Needed: the wheel that drives the last pinion shaft of a small servo.

- Driving pinion: 10 teeth, module 0.3, 25° pressure angle, profile shift +0.4, teeth thinned by 0.008 mm, hardened steel, 5.4 mm from this wheel's axis.
- Pinion shaft: has a seat of ten module 0.3 teeth, shift +0.4, ground to Ø3.3 over the tips. The wheel is pressed on there and must pass 0.27 N·m without slip.
- Room: a cavity 9 mm wide, and 1.9 mm between the wheels above and below, which turn at other speeds.
- Tooth force: 70 N at stall, reversing, greased.
- Backlash in this mesh about 0.02 mm; it shows at the servo's arm.
- Quantity: 5,000 a year.

The centre distance asks for 2 × 5.4 / 0.3 − 10 = 26 teeth. Shifted by −0.4 to match the pinion, they measure 8.16 mm over the tips and clear the 9 mm cavity by 0.42 mm a side.

I use 1.5 mm of the 1.9 mm gap, which leaves 0.2 mm to each neighbour. The load is then 70 / (1.5 × 0.3) = 156 MPa over width times module, which calls for case-hardened 16MnCr5.

The hole is broached to the pinion's own ten teeth, so the 0.27 N·m passes through their shape and does not depend on grip. It grips only their ground tips, by 0.01 mm; the flanks have slight play for retaining compound, so they do not fight the press fit.

The blank is turned, broached, hobbed, hardened and ground flat. Its teeth are thinned by 0.012 mm, which with the pinion's 0.008 gives the backlash asked.

CAD program (CadQuery, mm):

```python
"""Wheel 4."""

from math import acos, cos, degrees, pi, radians, sin, tan
import cadquery as cq

MODULE = 0.3
PRESSURE_ANGLE, SHIFT, BACKLASH = 25, 0.4, 0.008  # pinions are shifted out, wheels in; backlash for each pinion
WHEEL_BACKLASH = {1: 0.04, 2: 0.02, 3: 0.02, 4: 0.012, 5: BACKLASH}  # most beside the bonded motor, least at the output
ROOT_FILLET = 0.4 * MODULE
PINION_TEETH = {1: 7, 2: 8, 3: 10, 4: 10, 5: 10}
WHEEL_TEETH = {1: 23, 2: 28, 3: 26, 4: 26, 5: 28}
FACE_W = {1: 0.6, 2: 0.6, 3: 0.9, 4: 1.5, 5: 3.3}
SEAT_GRIP, FLANK_PLAY = 0.01, 0.004  # a wheel grips only the ground tips of its pinion's seat; retaining compound fills the flanks


def polar(radius, angle):
    return radius * cos(radians(angle)), radius * sin(radians(angle))


def root_d(teeth, shift):
    return MODULE * (teeth + 2 * shift - 2.5)


def wheel_d(mesh):
    return MODULE * (WHEEL_TEETH[mesh] - 2 * SHIFT + 2)


def seat_d(gear):
    """Where it carries its wheel, a pinion's teeth are turned down to this."""
    return MODULE * (PINION_TEETH[gear + 1] + 1)


def pilot_d(gear):
    return MODULE * (PINION_TEETH[gear + 1] - 1)


def flank(teeth, shift, inner_d, outer_d, thinning):
    """Radius and half angle of an involute tooth, from foot to tip."""
    pressure = radians(PRESSURE_ANGLE)
    base_r = MODULE * teeth / 2 * cos(pressure)
    at_base = (pi / 2 + 2 * shift * tan(pressure) - thinning / MODULE) / teeth + tan(pressure) - pressure
    radii = [(inner_d + (outer_d - inner_d) * k / 6) / 2 for k in range(7)]
    rolls = [acos(min(1, base_r / radius)) for radius in radii]
    return [(radius, degrees(at_base - tan(roll) + roll)) for radius, roll in zip(radii, rolls)]


def toothed(teeth, shift, inner_d, outer_d, thinning=BACKLASH, root_fillet=ROOT_FILLET):
    """The outline of a spur gear, with a tooth on +x and a full round in each root."""
    points = flank(teeth, shift, inner_d + 2 * root_fillet, outer_d, thinning)
    pitch = 360 / teeth
    outline = cq.Workplane("XY")
    for middle in (k * pitch for k in range(teeth)):
        rising = [polar(radius, middle - half) for radius, half in points]
        falling = [polar(radius, middle + half) for radius, half in reversed(points)]
        outline = (
            outline.spline(rising)
            .threePointArc(polar(outer_d / 2, middle), falling[0])
            .spline(falling)
            .threePointArc(polar(inner_d / 2, middle + pitch / 2), polar(points[0][0], middle + pitch - points[0][1]))
        )
    return outline.close()


def wheel_outline(mesh):
    return toothed(WHEEL_TEETH[mesh], -SHIFT, root_d(WHEEL_TEETH[mesh], -SHIFT), wheel_d(mesh), WHEEL_BACKLASH[mesh])


gear = 4

seat = toothed(PINION_TEETH[gear + 1], SHIFT, pilot_d(gear), seat_d(gear) - SEAT_GRIP, BACKLASH - FLANK_PLAY, 0)

result = wheel_outline(gear).extrude(FACE_W[gear]).cut(seat.extrude(FACE_W[gear]))
```
